- Job: front or rear member of the shelf frame of a hand-pushed field cart.
- Datum: middle of the rail, on the deck's underside.
- At each end it meets a side member of 35 mm square tube at a right angle; the side members' centrelines are 1525 mm apart. A 35 mm square upright stands on each corner.
- A 12 mm plywood deck lies on top, held by 4.8 mm tapping screws at 0, ±350 and ±700 mm.
- Fork blades support it from below at ±640 and ±770 mm.
- Load: 200 N at mid-span, plus about 85 N spread along it.
- Room: up to 50 mm below the deck; crop passes underneath.
- Outdoor use in dry weather, stored indoors.
- 6 needed a year.

The rail spans 1280 mm between the inner fork blades. The load gives 200 × 1280 / 4 + 85 × 1280 / 8 = 78 N m. A 35 × 35 × 2 mm S235 tube has a section modulus of 2576 mm³, so the stress is about 30 MPa. At the edge of the middle screw hole it rises to about three times that, 90 MPa, still well under the steel's yield of 235 MPa. The sag under the 200 N is under 1 mm.

The tube matches the side members and uprights, so the corners come flush. Both ends are sawn at 45 degrees, which makes the rail 1560 mm long on its outer edge and closes the corner without a separate cap.

Five 4 mm pilot holes in the top wall take the deck screws. One 4 mm vent in the bottom wall, 90 mm from the middle, lets gas out while the closed frame is welded. It faces down, so rain does not stand in it.

The model, in CadQuery:

```python
"""Shelf rail, along x with z up. The origin is the middle of the tube's section, 17.5 mm below the deck's underside; the long outer edge is toward -y."""

import cadquery as cq

FRAME_W = 1560  # over the uprights
TUBE, WALL = 35, 1.5  # square frame tube
SHELF_WALL = 2  # the shelf's ring takes every load
VENT_D, VENT_AT = 4, 90  # vent of each closed tube
DECK_SCREWS = (-700, -350, 0, 350, 700)
TAPPING_PILOT = 4
SIDE_X = (FRAME_W - TUBE) / 2


def box_tube(w, h, wall, x0, x1):
    """Rectangular tube along x, w across y and h across z, with a 45 degree mitre at each end, long toward -y."""
    length = x1 - x0 + 2 * w
    middle = ((x0 + x1) / 2, 0, 0)
    bore = (
        cq.Workplane("XY", origin=middle)
        .box(length, w - 2 * wall, h - 2 * wall)
        .edges("|X")
        .fillet(wall)
    )
    mitres = (
        cq.Workplane("XY")
        .polyline([(x0 - w, -w), (x1 + w, -w), (x1 - w, w), (x0 + w, w)])
        .close()
        .extrude(h, both=True)
    )
    return (
        cq.Workplane("XY", origin=middle)
        .box(length, w, h)
        .edges("|X")
        .fillet(2 * wall)
        .cut(bore)
        .intersect(mitres)
    )


deck_pilots = (
    cq.Workplane("XY", origin=(0, 0, TUBE / 2))
    .pushPoints([(x, 0) for x in DECK_SCREWS])
    .circle(TAPPING_PILOT / 2)
    .extrude(-2 * WALL)
)
vent = (
    cq.Workplane("XY", origin=(VENT_AT, 0, -TUBE / 2))
    .circle(VENT_D / 2)
    .extrude(2 * WALL)
)

result = box_tube(TUBE, TUBE, SHELF_WALL, -SIDE_X, SIDE_X).cut(deck_pilots).cut(vent)
```
